Eight screws fix a robot's cast upper arm to the output of its shoulder reducer. Tightened directly on the casting, their heads would sink in and the joint would loosen. A part is wanted that prevents this; 400 a year.

Datum: the shoulder axis and the flat floor inside the arm's hub, on which the part lies.

- Screws: M8 × 30, class 12.9, heads 13 in diameter, evenly spaced on a 42 mm circle, each tightened to 18 kN.
- The hub's floor is 14 thick, in cast aluminium that yields at about 200 MPa. Behind it the reducer's threads are 13.4 deep.
- The hub's wall leaves a round space 57 in diameter.
- An M12 grease plug in the middle of the floor must stay within reach of its key, and must come out with the part in place.
- The joint passes up to 204 N m, by friction between hub and reducer.
- The space is dry and covered.

Under a bare head, 18 kN on the 69 mm² between 13 and 9 mm diameter is 260 MPa, more than the casting bears. A 4 mm steel ring spreads the force to a circle of about 17.6 mm, less what the ring's edge and the neighbouring screws take from it, and the pressure falls to about 115 MPa.

The thickness also suits the screws: 30 - 14 - 4 leaves 12 mm in threads 13.4 deep. With a 2 mm ring the screws would reach 14 mm and bottom before they clamp.

One ring replaces eight loose washers, which would be awkward to place deep in a hub. It is 56 across in the 57 mm space, and its eight 9 mm holes clear the M8 screws. The 24 mm bore lets the M12 plug and its key pass, and still leaves 2.5 mm of ring inside each head.

C45 is hard enough under the heads. The part is flat with plain holes, so it is laser cut and tumbled to take off burrs that would hold it off the floor. Blackening is enough in a dry space.

The part in FreeCAD (millimetres):

```python
"""Shoulder ring."""

import math
import FreeCAD as App
import Part
from FreeCAD import Vector

METRIC = {3: (0.5, 3.4, 5.5, 2.5), 4: (0.7, 4.5, 7, 3), 5: (0.8, 5.5, 8.5, 4), 6: (1, 6.6, 10, 5), 8: (1.25, 9, 13, 6), 10: (1.5, 11, 16, 8), 12: (1.75, 13.5, 18, 10)}


def polar(radius, angles, centre=(0, 0)):
    return [Vector(centre[0] + radius * math.cos(math.radians(a)), centre[1] + radius * math.sin(math.radians(a)), 0) for a in angles]


def bolt_circle(diameter, count, start=0, centre=(0, 0)):
    return polar(diameter / 2, [start + 360 * k / count for k in range(count)], centre)


REDUCERS = {
    32: dict(flange=138, thick=12, length=57, body=113, spigot=90, pcd=125, count=12, screw=6, out=84, out_pcd=55, out_count=8, out_screw=10, pin=(6, 14, 35, 22.5), bore=26, ring=24, motor=400, adapter=23, grams=3200),
    25: dict(flange=107, thick=10, length=46, body=86, spigot=67, pcd=96, count=8, screw=5, out=66, out_pcd=42, out_count=8, out_screw=8, pin=(5, 12, 27, 22.5), bore=20, ring=19, motor=400, adapter=16, grams=1500),
    20: dict(flange=93, thick=10, length=38, body=72, spigot=56, pcd=82, count=8, screw=5, out=54, out_pcd=32, out_count=8, out_screw=6, pin=(4, 8, 21.5, 22.5), bore=14, ring=15, motor=200, adapter=16, grams=980),
    17: dict(flange=79, thick=8, length=34, body=63, spigot=48, pcd=71, count=8, screw=4, out=46, out_pcd=27, out_count=6, out_screw=5, pin=(4, 8, 17, 30), bore=10, ring=13, motor=50, adapter=12, grams=680),
}
HUB_RINGS, HUB_RING = {32: (34, 74), 25: (24, 56), 20: (16, 44)}, 4  # steel rings that keep the output screws' heads from sinking into the cast hubs


def output_holes(size, centre=(0, 0)):
    r = REDUCERS[size]
    return bolt_circle(r["out_pcd"], r["out_count"], 0, centre)


def holed(shape, points, d):
    return shape.cut([Part.makeCylinder(d / 2, HUB_RING + 2, p - Vector(0, 0, 1)) for p in points])


def hub_ring(size):
    bore, outside = HUB_RINGS[size]
    ring_ = Part.makeCylinder(outside / 2, HUB_RING)
    ring_ = holed(ring_, [Vector(0, 0, 0)], bore)
    return holed(ring_, output_holes(size), METRIC[REDUCERS[size]["out_screw"]][1])


def make_shoulder_ring():
    return hub_ring(25)


result = make_shoulder_ring()
Part.show(result)
```
